Flushing water has to get from a fixed hose into a spindle that turns at up to 29 rpm and slides 70 along its axis. You design the fixed tube between them.

Measure down from the top of the swivel cover. The cover has a bore of 100, and its plate is 20 thick there, with four M12 threads round the bore on a circle of 135. In the spindle, two packings for a 60 mm tube lie 127 to 153 down, and move up by as much as 70. The spindle's own water bore begins 165 down at its lowest: first an O-ring's recess of 78 x 5, then 75 at a width of 64, then 52 wide. The hose elbow has an M60 x 2 stud, 24 long. Pass 600 l/min at 10 bar. The water carries grit. One a rig, 12 a year.

The packings rub on this tube all the time in gritty water. It is turned from solid stainless 304 round bar of 170 against rust, and hard-chromed where they run. Hollow bar wide enough for the flange has too large a bore for the running part.

The running part is 59.9 across and reaches 170 below the cover's top, so it stays in both packings over the whole 70. At the lowest point it still passes the O-ring's recess and ends level with the mouth of the 64 bore; at the highest it stays 5 clear of the step to 52. A bore of 50 leaves a wall of 4.95 and passes 600 l/min at 5.1 m/s.

Above it a spigot of 99.85 x 20 fills the cover's bore and centres the tube. A flange of 165 x 30 lies on top, held by four M12 screws on a circle of 135.

The flange is thick because it holds the elbow's M60 x 2 thread, 28 deep, with a relief of 61 below it. No separate adapter is needed.

The part in CadQuery (millimetres):

```python
"""Water tube. The origin lies at its lower end, 170 below the cover's top, and z is up."""

import cadquery as cq

CLEAR = {3: 3.2, 4: 4.5, 6: 6.6, 8: 9, 10: 11, 12: 13.5, 16: 17.5, 20: 22, 24: 26, 36: 39}
WATER_PORT = 60
LEAD_IN = 1
PLAY = 0.15
CASE_Z = (1340, 2040)
LID_HOLE = 100
STEP_Z = 1800
FLOAT_THREAD_L = 130
WASH_PIPE_D = 60
SLEEVE_TOP = STEP_Z + 5 + FLOAT_THREAD_L
COVER = (360, 60)
COVER_TOP, WATER_TUBE_Z, WATER_PCD = CASE_Z[1] + COVER[1], SLEEVE_TOP - 5, 135
WATER_TUBE = [(WASH_PIPE_D - 0.1, COVER_TOP - 20 - WATER_TUBE_Z), (LID_HOLE - PLAY, 20), (165, 30)]
WATER_TUBE_BORE = [(50, COVER_TOP - 6 - WATER_TUBE_Z), (WATER_PORT + 1, 8), (WATER_PORT, 28)]

(pipe_d, pipe_l), (spigot_d, spigot_l), (flange_d, flange_l) = WATER_TUBE
(bore_d, bore_l), (groove_d, groove_l), (port_d, port_l) = WATER_TUBE_BORE

# Each step has a lead-in on the edges that stand out
pipe = cq.Workplane("XY").circle(pipe_d / 2).extrude(pipe_l).edges("<Z").chamfer(LEAD_IN)
spigot = (
    cq.Workplane("XY", origin=(0, 0, pipe_l))
    .circle(spigot_d / 2)
    .extrude(spigot_l)
    .edges("<Z")
    .chamfer(LEAD_IN)
)
flange = (
    cq.Workplane("XY", origin=(0, 0, pipe_l + spigot_l))
    .circle(flange_d / 2)
    .extrude(flange_l)
    .edges("%CIRCLE")
    .chamfer(LEAD_IN)
)

bore = (
    cq.Workplane("XY")
    .circle(bore_d / 2)
    .extrude(bore_l)
    .faces(">Z")
    .workplane()
    .circle(groove_d / 2)
    .extrude(groove_l)
    .faces(">Z")
    .workplane()
    .circle(port_d / 2)
    .extrude(port_l)
)

tube = pipe.union(spigot).union(flange).cut(bore)
tube = tube.faces("<Z").edges(cq.selectors.RadiusNthSelector(0)).chamfer(LEAD_IN)
tube = tube.faces(">Z").edges(cq.selectors.RadiusNthSelector(0)).chamfer(LEAD_IN)

tube = (
    tube.faces(">Z")
    .workplane(origin=(0, 0, 0))
    .polarArray(WATER_PCD / 2, 45, 360, 4)
    .hole(CLEAR[12])
)

result = tube
```
